- Pivot of a prosthetic hand's two driven fingers. It also clamps the overload release between a gear sector and the middle finger.
- Datum: z along the pivot, from the middle of the frame plate.
- 6 mm bores along it: spacer sleeve, z −2 to 6.5; middle finger, to 11.5; gear sector, to 17.5; bearing bush, 20 to 23; index finger, 26 to 31.
- The sleeve turns in the frame at z = 0.
- Disc springs, 6.2 mm bore, fill z −11.4 to −2. They push the sleeve up and a 3 mm thick M6 nut down, with 820 N, rising to 1,050 N at release and about 1,430 N at full lift.
- At release sector and shaft rise 0.7 mm. The bearing plate's underside is at z = 20.
- Radial loads: 450 N at z = 14.5, 310 N at z = 28.5.
- 300 a year, greased.

One shaft serves as both pivot and tie bolt. An 11 mm collar, 1.2 mm thick, lies on the sector at z = 17.5, and the nut pulls from the other end. After a 0.7 mm lift the collar still clears the bearing plate by 0.6 mm. The top ends at 30.3, so it rises just level with the index finger.

The running diameter is 5.96 mm. If both radial loads bend the shaft the same way, the moment at the sector is 3.6 N m, or about 170 MPa. The springs add at most 1,430 / 28 = 51 MPa. I choose 42CrMo4, turned from bar.

The M6 thread starts 1 mm inside the spring stack, so the nut can follow as the springs are set, and it ends 1 mm beyond the nut. It runs out without an undercut, because a groove there would leave the last discs unguided. Shank and thread crests keep every disc centred with about 0.2 mm of play. Both ends have 0.6 mm chamfers.

The top end has a screwdriver slot, 1.2 mm wide and 1.5 mm deep, to hold the shaft by while the nut is turned. At 820 N and a friction of 0.12 the thread drags it round with 0.44 N m, and the collar's grip on the sector is only 0.42 N m, so without the slot it could spin with the nut. A 5.5 mm blade also reaches the slot through the index finger's bore. The slot's floor is at z = 28.8, just above the middle of that finger's load.

The model, in build123d:

```python
"""Finger shaft. Its thread runs out without a groove, so that shank and thread crests guide every disc spring."""

from build123d import *

RUN = 0.04
LEAD_IN = 0.3
WHEEL_Z = [(2.2, 6.2), (6.9, 11), (1.8, 6.3), (11.5, 17.5)]
DETENT_LIFT = 0.7
PIVOT_D = 6
PIVOT_COLLAR_D = 11
PIVOT_COLLAR_T = 1.2
SLEEVE_END = -2
DISC_T = 0.7
DISC_H = 0.87
DISC_PAIRS = 6
NUT_TAKE_UP = 1  # spare thread inside the first pair of discs
NUT_T = 3
DIGIT_T = 5
INDEX_Z = 28.5
SLOT_W = 1.2  # for a 5.5 x 1 screwdriver, which holds the shaft while the nut is turned
SLOT_DEPTH = 1.5
STACK_LOW = SLEEVE_END - DISC_PAIRS * (DISC_H + DISC_T)


def section(*points):
    """Half a turned section, from (radius, z) corners; a third number rounds a corner."""
    face = Face(Wire.make_polygon([(r, z, 0) for r, z, *_ in points]))
    for r, z, rounding in (point for point in points if len(point) > 2):
        face = face.fillet_2d(rounding, [face.vertices().sort_by_distance((r, z, 0))[0]])
    return Plane.XZ * face


def steps(*lengths, edge=LEAD_IN):
    """(radius, z) corners of a stepped outline, from (diameter, from, to); both ends are chamfered."""
    corners = [corner for d, a, b in lengths for corner in ((d / 2, a), (d / 2, b))]
    (r0, z0), (r1, z1), way = corners[0], corners[-1], abs(edge)
    return [(r0 - edge, z0), (r0, z0 + way), *corners[1:-1], (r1, z1 - way), (r1 - edge, z1)] if edge else corners


def shaft(*lengths, edge=LEAD_IN):
    """The section of a solid stepped shaft."""
    return section((0, lengths[0][1]), *steps(*lengths, edge=edge), (0, lengths[-1][2]))


collar, top = WHEEL_Z[3][1], INDEX_Z + DIGIT_T / 2 - DETENT_LIFT
with BuildPart() as part:
    revolve(shaft((PIVOT_D, STACK_LOW - NUT_T - 1, STACK_LOW + NUT_TAKE_UP), (PIVOT_D - RUN, STACK_LOW + NUT_TAKE_UP, collar),
                  (PIVOT_COLLAR_D, collar, collar + PIVOT_COLLAR_T), (PIVOT_D - RUN, collar + PIVOT_COLLAR_T, top), edge=0.6), Axis.Z)
    with Locations((0, 0, top)):  # screwdriver slot
        Box(PIVOT_D, SLOT_W, SLOT_DEPTH, align=(Align.CENTER, Align.CENTER, Align.MAX), mode=Mode.SUBTRACT)

result = part.part
```
